- Inside a hollow robot joint, this part keeps the wires off the spinning rotor and takes the output's turn back to an encoder ring.
- Datum: the stop in the aluminium output flange. From there the flange has a 17 H7 bore for 18 mm.
- A ball bearing with a 17 mm bore lies from 98.5 to 102.5 mm; the tube must slide into it.
- The encoder ring, 17 H6, is bonded on over the last 5 mm. It stops on the tube's end, which must lie at 109 mm to set the sensor's gap.
- The rotor round it is bored 18 mm and turns at 3,000 rpm.
- Wires with bare contacts are threaded through: at least 11.5 mm clear.
- No load but the ring. It must not slip when the joint runs 40 K warm.
- 900 a year.

With no load to carry, the tube's task is to stay straight, round and tight. Drawn 304 tube needs no coating on its ground seats. It is turned to length and ground outside; a 13 mm bore leaves a 2 mm wall.

Three diameters do the work:
- The seat in the flange is 17.028 to 17.039 mm over 18 mm, so it is 0.010 to 0.039 mm tight. Aluminium grows more than steel, and 40 K take back about 0.004 mm, so even the loosest pair still holds without a screw or adhesive.
- The long middle is 16.99 mm. It slides through the bearing and leaves 0.5 mm to the rotor all round.
- The last 5.5 mm are 16.98 mm, which gives the encoder ring's adhesive its film.

Both ends have their edges broken, so they don't cut the wires.

CAD program (FreeCAD, mm):

```python
"""Large output tube. z = 0 is the housing's front face; the stop in the flange, the brief's datum, lies at z = -5."""

import FreeCAD as App
import Part
from FreeCAD import Vector

RING_PLAY = 0.02  # H6 and g5, for the retaining compound under an encoder ring
PRESS = 0.03
SEAT = 0.01  # a ball bearing's ring that turns with the rotor is so much tight (k5, N6), the other so much loose (H7, g6)
LEAD = 0.5  # lead-in chamfer
BREAK = 0.3

BEARING_WIDTH = 4  # series 67
SEAL_WIDTH = 4
PLATE_THICKNESS = 5
SPRING_HEIGHT = 1
OUTPUT_RING_SEAT = 5
READ_GAP = 1.5  # a reader 1 high, and 0.5 of air

gap, flange_thickness = 3, 6
hub_length, tube_d, cable_bore = 16, 17, 13
cup_foot, cup_length = 16, 31.5
stator_length, winding_well = 30, 3
post_length = 17

# A joint's drive line. Its z runs from the housing's front face toward the cover; the stations follow from the widths.
cup_top = cup_foot + cup_length
nose = cup_top + 0.5
spring = nose + SEAL_WIDTH + 1
bearing_foot = spring + SPRING_HEIGHT
bearing_top = bearing_foot + BEARING_WIDTH
stator_foot = bearing_top - winding_well
stator_top = stator_foot + stator_length
plate_foot = stator_top + 0.5
plate_top = plate_foot + PLATE_THICKNESS
control = plate_top + post_length
track = control - READ_GAP
tube_top = track - 2
flange_face = -gap - flange_thickness


def half_section(*corners):
    """The sketch of a turned piece from its corners (diameter, z); a third number chamfers that corner."""
    plain = [Vector(c[0] / 2, 0, c[1]) for c in corners]
    points = []
    for k, corner in enumerate(corners):
        neighbours = (plain[k - 1], plain[(k + 1) % len(plain)])
        points += [plain[k] + (n - plain[k]).normalize() * corner[2] for n in neighbours] if len(corner) > 2 else [plain[k]]
    return Part.Face(Part.makePolygon(points + points[:1]))


low, hub_top, seat, d, step, pilot = flange_face + 4, hub_length - gap, tube_d + PRESS, tube_d - SEAT, tube_top - OUTPUT_RING_SEAT - LEAD, tube_d - RING_PLAY
profile = half_section((cable_bore, low, BREAK), (seat, low, BREAK), (seat, hub_top), (d, hub_top), (d, step), (pilot, step), (pilot, tube_top, BREAK), (cable_bore, tube_top, BREAK))
tube = profile.revolve(Vector(0, 0, 0), Vector(0, 0, 1), 360)

result = tube
Part.show(result)
```
